Four rotor arms and most of a drone's power electronics are fixed to this flat deck. From its centre (x aft), arm clamps of 34 × 30 mm lie on top, 69 mm out at 53° to the x axis, each with four M3 threads at 25 × 22.6 mm; a second deck, 17 mm above, shares their load. Also on top are speed controllers on a 30.5 mm square, a small controller on M3 at (-83, -16) and (-67, 16), and a radio on M3 at (104, 18.5) and (66, -18.5). A power board hangs below from M3 at (±44, ±27), and its pairs of 5.5 mm hexagon posts rise past the deck at (±4.5, ±32); its outlets stand clear of the deck's edges at x ±70, so that their leads rise beside it, and the controllers' signal leads leave through the second deck near x -46. Each arm lifts 36 N, 203 mm beyond its clamp's middle, and the lower speed controller needs to shed its heat here, the upper one into the second deck. 100 are needed a year.

With a second deck above, an arm's 36 N × 203 mm = 7.3 N·m becomes a pair of forces in the planes of the two decks: 7.3 N·m / 18.9 mm = 390 N. A thin sheet takes that well. Four screws share it, so each presses on its hole with about 97 / (3 × 1.9) = 17 MPa.

The plate is therefore 1.9 mm 6061-T6, which also spreads the lower speed controller's heat. It is laser-cut flat, and a change of hole pattern needs no tool.

Its outline is a tongue 49 mm wide with four lobes that reach 1 mm past the clamps. Twelve holes of 4.2 mm take clinched nuts and standoffs, as 1.9 mm is too little for a good M3 thread. Holes of 20 mm pass the live posts with room for rubber grommets. Two of 25 mm match the second deck's and carry no cable here. A lead that is ever put through the one at x -46 needs a rubber grommet first; none may pass the one at x 46, whose edge is 0.5 mm from the radio and leaves no room for a grommet's lip. Windows under the radio and the small controller save about 6 g.

The part in FreeCAD (millimetres):

```python
"""Lower plate."""

import math
import FreeCAD as App
import Part
from FreeCAD import Vector

SIDES = (1, -1)
M3_CLEAR = 3.4
SHEET, CLINCH_HOLE = 1.9, 4.2  # the hole takes a self-clinching M3 nut or standoff
ARM_ANGLE = 53  # off the nose line
ARMS = {"front left": 180 + ARM_ANGLE, "front right": 180 - ARM_ANGLE, "rear right": ARM_ANGLE, "rear left": -ARM_ANGLE}
SPAR_R = 52
STUD_IN = 17
CLAMP_L = 2 * STUD_IN
CLAMP_W = 30
CLAMP_HOLE = (12.5, 11.3)
CLAMP_R = SPAR_R + STUD_IN
TONGUE_X, TONGUE_W, TONGUE_ROOT, PLATE_R = (-93, 113), 49, 62, 4
CABLE_WAY_X = 46
MIDDLE_GROMMET = (20, 15, 25)
LARGE_GROMMET = (25, 19, 31)
STACK = 30.5  # the usual square of flight stacks
ESC_HOLES = [(a * STACK / 2, b * STACK / 2) for a in SIDES for b in SIDES]
ESC_PAD = (4.5, 32)
DRIVER_X = -75
DRIVER_HOLES = [(-8, -16), (8, 16)]
CASE_X = 85
CASE = (52, 30, 10)
CASE_EARS = [(19, 18.5), (-19, -18.5)]
POWER_HOLES = [(a * 44, b * 27) for a in SIDES for b in SIDES]


def turned(r, t, angle):
    """The place r along and t across an arm that stands at this angle."""
    c, s = math.cos(math.radians(angle)), math.sin(math.radians(angle))
    return (r * c - t * s, r * s + t * c)


def shifted(places, x, y=0):
    return [(x + u, y + v) for u, v in places]


def posts(places, diameter, low, high):
    """Round posts from low to high."""
    return [Part.makeCylinder(diameter / 2, high - low, Vector(u, v, low)) for u, v in places]


def rounded(solid, radius):
    """The solid with its upright edges rounded."""
    return solid.makeFillet(radius, [e for e in solid.Edges if e.BoundBox.ZLength > SHEET / 2])


def window(x, length, width):
    """A rounded opening, centred at x on the nose line."""
    return rounded(Part.makeBox(length, width, SHEET, Vector(x - length / 2, -width / 2, 0)), PLATE_R)


CLAMP_INNER, CLAMP_OUTER = ([turned(CLAMP_R + way * CLAMP_HOLE[0], s * CLAMP_HOLE[1], a) for a in ARMS.values() for s in SIDES] for way in (-1, 1))


def plate_blank():
    side, end = CLAMP_W / 2 + 1, CLAMP_R + CLAMP_L / 2 + 1
    lobe = [(TONGUE_ROOT, TONGUE_W / 2), *[turned(r, t, ARM_ANGLE) for r, t in ((CLAMP_R - 8, -side), (end, -side), (end, side), (SPAR_R, side))]]
    half = [(TONGUE_X[1], TONGUE_W / 2), *lobe, *[(-x, y) for x, y in reversed(lobe)], (TONGUE_X[0], TONGUE_W / 2)]
    points = [Vector(x, y, 0) for x, y in half + [(x, -y) for x, y in reversed(half)]]
    outline = Part.Face(Part.makePolygon(points + points[:1]))
    blank = rounded(outline.extrude(Vector(0, 0, SHEET)), PLATE_R)
    blank = blank.cut(window(CASE_X, CASE[0] - 12, CASE[1] - 8))
    return blank.cut(window(DRIVER_X, 20, 16))


CABLE_WAYS, SUPPLY_WAYS = [(s * CABLE_WAY_X, 0) for s in SIDES], [(0, s * ESC_PAD[1]) for s in SIDES]
CASE_HOLES = shifted(CASE_EARS, CASE_X)
DRIVER_POSTS = shifted(DRIVER_HOLES, DRIVER_X)

holes = posts(CABLE_WAYS, LARGE_GROMMET[0], 0, SHEET)
holes += posts(SUPPLY_WAYS, MIDDLE_GROMMET[0], 0, SHEET)
holes += posts(CLAMP_INNER + CLAMP_OUTER, M3_CLEAR, 0, SHEET)
holes += posts(ESC_HOLES + POWER_HOLES + DRIVER_POSTS + CASE_HOLES, CLINCH_HOLE, 0, SHEET)

result = plate_blank().cut(holes)
Part.show(result)
```
